Each of a 57 g toy robot's two legs hangs in a 5.2 mm through bore, 2.75 long, in the body's side at x = 10.5 mm from the middle plane, and is swung by a 10.2 mm cam with 2.0 mm of throw, whose shaft lies 19.1 mm below the hip. The cam works between a disc at x = 11.7 and a ring at 14.4, and a 28.8 mm wheel on its shaft starts at x = 15.3. At 46.2 mm below the hip the foot's 4.6 mm axle passes through from x = 14.4 to 20.5, with two walls of the foot facing each other about 10.6 mm apart beneath it; the foot must rock 8 degrees each way, yet the body, its weight at most 50 mm above the ankles, must stay upright. A push of 10 N comes up through a floor wheel at x = 24.7, and 200,000 legs are needed yearly.

Half the weight, 0.28 N, tips the body with 14 N mm a radian, so the ankle needs a spring. A metal one would be one more piece to fit. In moulded ABS the shin's edges become two leaves, about 1.15 mm thick, that bear on the foot's walls 8 mm below the axle. They give some 40 N mm a radian. A stiff tail between them stops the foot at about 8 degrees.

The cam runs in a window 10.4 mm wide and 14.8 high: a close fit fore and aft, and free up and down. The frame round it is 2.3 mm thick, with 0.2 mm of play to the disc and to the ring.

Below the wheel the leg steps outward to the foot. An eye 6 mm long keeps the foot square on its axle.

The 10 N push bends the neck under the window with 10 x 11.65 = 117 N mm. At 7.6 x 2.3 mm that makes 17 MPa.

The model, in CadQuery:

```python
"""Leg. The origin is on the hip's axis, in the robot's middle plane; x runs outward."""

import math
import cadquery as cq

DRAFT = 1.0
SLIGHT = 0.7  # draft of the leg's outline
PLAY = 0.2
FLOAT = 0.15
LEAD = 0.3  # lead-in chamfers
HIP_RISE = 19.1
LEG = 46.2
THROW = 2.0  # of the eccentric, the cam: it swings the leg 6 degrees each way

CASE_X = 10.5
HIP_PEG_D = 5.0
CAM_D = 10.2
TREAD_W = 8.2
LOWER_X = 24.7
LEG_X, SHIN_X, LEG_W = (11.9, 14.2), (14.5, 17.9), 7.6
LEG_BEND = [(LEG_X[0], 6), (LEG_X[0], -35.6), (SHIN_X[0], -38.2), (SHIN_X[0], -60)]
WINDOW = (CAM_D + PLAY, CAM_D + 2 * THROW + 0.6)  # the eccentric runs in it
FRAME = (19.4, 24.6)
ANKLE_PIN_D = 4.6  # the root of the foot's axle
EYE_D, EYE_X = 6.6, LOWER_X - TREAD_W / 2 - FLOAT  # the sleeve that runs on it
SHIN_RIB = (1.2, 1.5, 10.6)  # width, height, top above the ankle
LEAF_ROOT, LEAF_PAD = 7.8, -8.0
LEAF = [(LEG_W / 2, 10.2), (4.6, 9.2), (5.05, 0), (5.05, -7.2), (5.35, LEAF_PAD, 0.8), (5.0, -8.9), (3.8, -8.9, 0.3), (3.8, 0), (3.4, LEAF_ROOT, 0.45)]
TAIL = [(2.2, LEAF_ROOT, 0.45), (2.2, -2), (1.4, -5), (1.4, -9.9, 0.4), (3.8, -9.9, 0.4), (3.8, -11.3, 0.5)]


def at_x(x, z=0):
    """Workplane across the robot; points are (y, z)."""
    return cq.Workplane("YZ", origin=(x, 0, z))


def corners(points):
    """Each corner with its radius, the directions into and out of it, and which way round the outline runs."""
    spots = [cq.Vector(*p[:2]) for p in points]
    sense = math.copysign(1, sum(a.cross(b).z for a, b in zip(spots, spots[1:] + spots[:1])))
    for k, p in enumerate(points):
        into, out = (spots[k] - spots[k - 1]).normalized(), (spots[(k + 1) % len(spots)] - spots[k]).normalized()
        yield spots[k], p[2] if len(p) > 2 else 0, into, out, sense


def inset(points, by):
    """The outline moved inward, its corner radii following."""
    moved = []
    for spot, radius, into, out, sense in corners(points):
        inward = cq.Vector(0, 0, sense).cross(into + out) * (1 / (1 + into.dot(out)))
        convex = math.copysign(1, into.cross(out).z * sense)
        moved.append((spot.x + by * inward.x, spot.y + by * inward.y, radius and max(radius - convex * by, 0.25)))
    return moved


def draw(plane, points):
    """A closed wire from corners (a, b) or rounded corners (a, b, radius)."""
    for k, (spot, radius, into, out, _) in enumerate(corners(points)):
        half = math.acos(max(-1, min(1, into.dot(out)))) / 2
        reach = radius * math.tan(half)
        start, end = spot - into * reach, spot + out * reach
        plane = plane.lineTo(start.x, start.y) if k else plane.moveTo(start.x, start.y)
        if radius:
            middle = spot + (out - into).normalized() * (radius * (1 / math.cos(half) - 1))
            plane = plane.threePointArc((middle.x, middle.y), (end.x, end.y))
    return plane.close()


def both_sides(half):
    return half + [(-p[0], *p[1:]) for p in half[::-1] if p[0]]


half, wide = LEG_W / 2, FRAME[0] / 2
top, bottom = FRAME[1] / 2 - HIP_RISE, -FRAME[1] / 2 - HIP_RISE
shin = [(y, z - LEG, *radius) for y, z, *radius in LEAF + TAIL]
outline = both_sides([(half, half, half - 0.05), (half, top, 1), (wide, top, 4.8), (wide, bottom, 4.8), (half, bottom, 1), *shin])

depth = SHIN_X[1] - LEG_X[0]
base = draw(at_x(LEG_X[0]), outline).workplane(offset=depth)
leg = draw(base, inset(outline, depth * math.tan(math.radians(SLIGHT)))).loft()

side = (
    cq.Workplane("XZ")
    .polyline([*LEG_BEND, (SHIN_X[1], LEG_BEND[-1][1]), (SHIN_X[1], -35), (LEG_X[1], -34.2), (LEG_X[1], 6)])
    .close()
    .extrude(12, both=True)
)
window = at_x(LEG_X[0], -HIP_RISE).rect(*WINDOW).extrude(LEG_X[1] - LEG_X[0]).edges("|X").fillet(2.6)
leg = leg.intersect(side).cut(window)

hip_peg = (
    cq.Workplane("XY")
    .polyline([(LEG_X[0], 0), (LEG_X[0], 3.3), (CASE_X + PLAY, 3.3), (CASE_X + PLAY, HIP_PEG_D / 2), (8, HIP_PEG_D / 2), (7.7, HIP_PEG_D / 2 - LEAD), (7.7, 0)])
    .close()
    .revolve(360, (0, 0, 0), (1, 0, 0))
)
hip_boss = at_x(LEG_X[1]).circle(6.6 / 2).extrude(0.5)
hip_bore = at_x(LEG_X[1] + 0.5).circle(3.8 / 2).workplane(offset=9 - LEG_X[1] - 0.5).circle(2.4 / 2).loft()
leg = leg.union(hip_peg).union(hip_boss).cut(hip_bore)

# a long eye, backed by a rib, keeps the foot and its wheel square
width, height, reach = SHIN_RIB
eye = at_x(SHIN_X[0], -LEG).circle(EYE_D / 2).extrude(EYE_X - SHIN_X[0], taper=0.55)
rib = at_x(SHIN_X[1], reach / 2 - LEG).rect(width, reach).extrude(height, taper=DRAFT)
eye_bore = at_x(SHIN_X[0], -LEG).circle((ANKLE_PIN_D + PLAY) / 2).extrude(EYE_X - SHIN_X[0])
lead_in = at_x(SHIN_X[0], -LEG).circle((ANKLE_PIN_D + PLAY) / 2 + LEAD).extrude(LEAD + 0.1, taper=45)
leg = leg.union(eye).union(rib).cut(eye_bore).cut(lead_in)

result = leg
```
